Upright shafts stand on the steel table of an assembly station: four guide a press ram, and one carries a swinging tool arm. This part holds a shaft's lower end. Heights count from the table top.

- Shaft: 25 mm h6, its end at 30 mm, with an M10 thread 24 mm deep in that end.
- Table: 12 mm thick, with a 25 mm reamed hole under the shaft and four M8 threads on a 68 mm circle.
- The ram's bushings come down to 106 mm. A finger needs 25 mm below them.
- Loads: 546 N upward pull at a press shaft; at the arm's shaft, 178 N sideways at 649 mm.
- The press shafts must be able to settle to the ram's bores before the feet are tightened.
- Nothing may stick out below the table. Five per station, 60 a year.

Finger room caps the height at 106 − 25 = 81 mm, so the foot is 78 mm high and grips the shaft over 48 mm, nearly two diameters.

It is round throughout and turned from C45 bar, nickel plated. The socket is reamed to 25.03 mm. An M10 screw from below pulls the shaft onto a 15 mm web; its head hides in an 18 mm counterbore that runs up through the spigot.

The spigot is 24.96 mm across in the 25 mm hole. That places the foot but leaves it the play to settle. At 8 mm long it stays inside the 12 mm table.

The arm's load makes 178 × 649 = 116 N m at the table. The 42 mm body sees about 17 MPa at the socket, and the 90 × 10 mm flange spreads the pull over four M8 screws, at most about 1.7 kN on any one.

The model, in build123d:

```python
"""Pillar foot."""

import math
from collections import defaultdict
from typing import NamedTuple
from build123d import *

UP = (0, 0, 1)
DOWN = (0, 0, -1)
CLEARANCE = {4: 4.5, 5: 5.5, 6: 6.6, 8: 9, 10: 11, 12: 13.5}
LEAD_IN = 0.5


class Bore(NamedTuple):
    """A hole from its mouth inward. kind: cut (by an earlier step), drill, tap or ream; sink, far_sink: 90 degree mouths; seat: a wider first step."""

    at: tuple
    along: tuple
    d: float
    depth: float
    kind: str = "drill"
    sink: float = 0
    seat: tuple = ()
    blind: bool = False
    pitch: float = 0
    far_sink: float = 0


def level(points, z):
    return [(x, y, z) for x, y in points]


def ring(d, count=4, start=45, x=0, y=0):
    turns = [math.radians(start + 360 * k / count) for k in range(count)]
    return [(x + d / 2 * math.cos(a), y + d / 2 * math.sin(a)) for a in turns]


def drilled(d, points, depth, along=DOWN, **more):
    return [Bore(p, along, d, depth, **more) for p in points]


def clear(size, points, depth, along=DOWN, **more):
    return drilled(CLEARANCE[size], points, depth, along, **more)


def reamed(d, points, depth, along=DOWN, **more):
    return drilled(d, points, depth, along, kind="ream", sink=round(d) + 2 * LEAD_IN, **more)


SEAT_D = 25.03
FLANGE_D, FLANGE_T, FLANGE_BOLTS = 90, 10, ring(68)
SOCKET_D, SOCKET_H, SOCKET_FLOOR = 42, 78, 30  # the bushings stop 28 above the sockets; ISO 13854 asks 25 for a finger
FOOT_SPIGOT_D, FOOT_WEB = 25, 15
SPIGOT_D, SPIGOT_L, SPIGOT_PLAY = 20, 8, 0.04
FLANGE_HOLES = clear(8, level(FLANGE_BOLTS, FLANGE_T), FLANGE_T)
PILLAR_FOOT_HOLES = (reamed(SEAT_D, [(0, 0, SOCKET_H)], SOCKET_H - SOCKET_FLOOR, blind=True) + FLANGE_HOLES
                     + clear(10, [(0, 0, -SPIGOT_L)], SPIGOT_L + SOCKET_FLOOR, UP, seat=(18, SPIGOT_L + SOCKET_FLOOR - FOOT_WEB)))


def flanged_profile(d, height, seat=SPIGOT_D):
    """A press tool or a pillar foot: a spigot for that seat, the flange and the body."""
    spigot = (seat - SPIGOT_PLAY) / 2
    return [(spigot, -SPIGOT_L), (spigot, 0), (FLANGE_D / 2, 0), (FLANGE_D / 2, FLANGE_T), (d / 2, FLANGE_T), (d / 2, height)]


PILLAR_FOOT = flanged_profile(SOCKET_D, SOCKET_H, FOOT_SPIGOT_D)
ON_END = (Align.CENTER, Align.CENTER, Align.MIN)
CUT = Mode.SUBTRACT


def spin(points, mode=Mode.ADD):
    """Revolves a half section, given as (radius, height), about z."""
    with BuildSketch(Plane.XZ) as half:
        Polygon(*points, align=None)
    revolve(half.sketch, Axis.Z, mode=mode)


def drill(holes):
    """Cuts the holes, like ones together."""
    patterns = defaultdict(list)
    for hole in holes:
        patterns[hole._replace(at=(), along=())].append(Plane(hole.at, z_dir=hole.along))
    for hole, mouths in patterns.items():
        with Locations(*mouths):
            Cylinder(hole.d / 2, hole.depth, align=ON_END, mode=CUT)
            if hole.kind == "tap" and hole.blind:
                Cylinder(tap_drill(hole) / 2, hole.depth + 3 * hole.pitch, align=ON_END, mode=CUT)
            if hole.sink:
                Cone(hole.sink / 2, hole.d / 2, (hole.sink - hole.d) / 2, align=ON_END, mode=CUT)
            if hole.far_sink:
                cone = (hole.far_sink - hole.d) / 2
                with Locations((0, 0, hole.depth - cone)):
                    Cone(hole.d / 2, hole.far_sink / 2, cone, align=ON_END, mode=CUT)
            if hole.seat:
                Cylinder(hole.seat[0] / 2, hole.seat[1], align=ON_END, mode=CUT)


def tap_drill(hole):
    return math.ceil(10 * (hole.d - hole.pitch) - 1e-6) / 10


def chamfered(profile):
    """A stepped profile from axis to axis, with a lead-in on each outside corner."""
    points = [(0, profile[0][1]), *profile, (0, profile[-1][1])]
    out = [points[0]]
    for before, corner, after in zip(points, points[1:], points[2:]):
        back, on = (Vector(before) - Vector(corner)).normalized(), (Vector(after) - Vector(corner)).normalized()
        outside = on.cross(back).Z > 0
        out += [tuple(Vector(corner) + way * LEAD_IN)[:2] for way in (back, on)] if outside else [corner]
    return out + [points[-1]]


profile = PILLAR_FOOT
holes = PILLAR_FOOT_HOLES
grooves = ()

with BuildPart() as piece:
    spin(chamfered(profile))
    for d, low, high in grooves:
        spin([(d / 2, low), (d, low), (d, high), (d / 2, high)], CUT)
    drill(holes)

result = piece.part
```
